- Job: joins one end of a hip belt to the plug half of its front buckle, and sets the belt's size.
- Datum: middle of the closed buckle, measured along the belt.
- Buckle plug: for 38 mm webbing; a middle bar 4 mm wide centred at 21.5 mm, an end bar from 27.5 to 31.5 mm, slots of 4 mm beside the middle bar.
- Belt band: cloth, 44 mm high at its end, which lies at 48 mm. It is straight to 74 mm, then curves round the hip with an outside radius of 96 mm.
- The wearer must be able to let the belt out by at least 80 mm by hand, and the setting must hold.
- Load: a hard tug of about 100 N.
- Outdoors, rain and sweat; many different wearers.
- 1,000 a year.

The strap has to hold by itself at any length, so it is plain webbing, 38 wide and 1 thick, threaded rather than fixed at the plug. It turns round the middle bar and comes back under the end bar, which bites on the tail when the belt pulls.

Laser cutting suits this: it needs no tool and melts the edges so they do not fray.

- At the belt it laps about 34 mm round the hip's curve and a further 26 mm along the straight band. That gives some 60 mm for stitching, so 100 N is a light load on the seam.
- Behind the bar the tail is about 125 mm long: 48 straight and 77 round the hip. Letting out 90 still leaves 35 to grip.
- The tail follows the belt's curve at a radius of 97 mm, so it lies flat over the part that is sewn down.

The whole cut length is about 235 mm.

CAD program (FreeCAD, mm):

```python
"""Adjusting strap."""

import FreeCAD as App
import Part
from FreeCAD import Vector
from math import cos, radians, sin

WEBBING = 1
BELT_T = 1
BACK_FLAT = 36
BACK_TURN = 30
BACK_R = 40
DOCK_FLAT = 76
SIDE_R = 95
BUCKLE_STRAP = 38  # width of the strap
BUCKLE_L = 63  # length, closed
BUCKLE_SLOT = 4  # length of a strap slot
BUCKLE_BAR = 4  # width of a strap bar
BELT_LAP, BELT_TAIL = 20, 45  # angles round the hip: a strap's seam to the band, and the spare end


def polar(r, angle):
    return Vector(r * cos(radians(angle)), 0, r * sin(radians(angle)))


def walk(start, heading, moves, thick):
    """Stations (point, heading) along a strip's middle. A move is a length, or (angle, inner radius) turning left."""
    stations = [(start, heading)]
    for move in moves:
        point, way = stations[-1]
        if isinstance(move, tuple):
            r = (move[1] + thick / 2) * (1 if move[0] > 0 else -1)
            stations.append((point + polar(r, way + 90) - polar(r, way + move[0] + 90), way + move[0]))
        else:
            stations.append((point + polar(move, way), way))
    return stations


def ribbon(start, heading, moves, thick):
    """The edge view of a bent strip."""
    stations = walk(start, heading, moves, thick)
    beside = lambda station, way: station[0] + polar(way * thick / 2, station[1] + 90)
    edges = [Part.makeLine(beside(s, -1), beside(s, 1)) for s in (stations[0], stations[-1])]
    for a, b, move in zip(stations, stations[1:], moves):
        for way in (-1, 1):
            if isinstance(move, tuple):
                middle = walk(*a, [(move[0] / 2, move[1])], thick)[1]
                edges.append(Part.Arc(beside(a, way), beside(middle, way), beside(b, way)).toShape())
            else:
                edges.append(Part.makeLine(beside(a, way), beside(b, way)))
    return Part.Face(Part.Wire(Part.sortEdges(edges)[0]))


def belt_half(out, thick):
    """From the middle of the back round the left hip, for a layer whose inside lies out from the band's inside."""
    return Vector(0, 0, out + thick / 2), 0, [BACK_FLAT, (-BACK_TURN, BACK_R + out), DOCK_FLAT, (BACK_TURN - 180, SIDE_R + out)], thick


BELT_FRONT = walk(*belt_half(0, 0))[-1][0]


def off_band(*moves):
    """In the buckle's frame, x along the belt and z outward: a strap that leaves the band toward the buckle."""
    r = SIDE_R + BELT_T
    return Vector(BELT_FRONT.x, 0, -r) + polar(r + WEBBING / 2, 90 - BELT_LAP), 180 - BELT_LAP, [(BELT_LAP, r), *moves], WEBBING


def adjusting_strap_path():
    """Round the plug's middle bar and back under its end bar, which bites on the tail."""
    run, eye = BELT_FRONT.x - BUCKLE_L / 2 + 1.5 * BUCKLE_BAR + BUCKLE_SLOT, BUCKLE_BAR / 2 + 0.45
    return off_band(run + eye - WEBBING, (-90, WEBBING), 4.5, (-180, eye), 2.9, (90, WEBBING), run - eye - 2 * WEBBING, (-BELT_TAIL, SIDE_R + BELT_T + WEBBING + 0.1))


profile = ribbon(*adjusting_strap_path())
profile.translate(Vector(0, -BUCKLE_STRAP / 2, 0))
result = profile.extrude(Vector(0, BUCKLE_STRAP, 0))
Part.show(result)
```
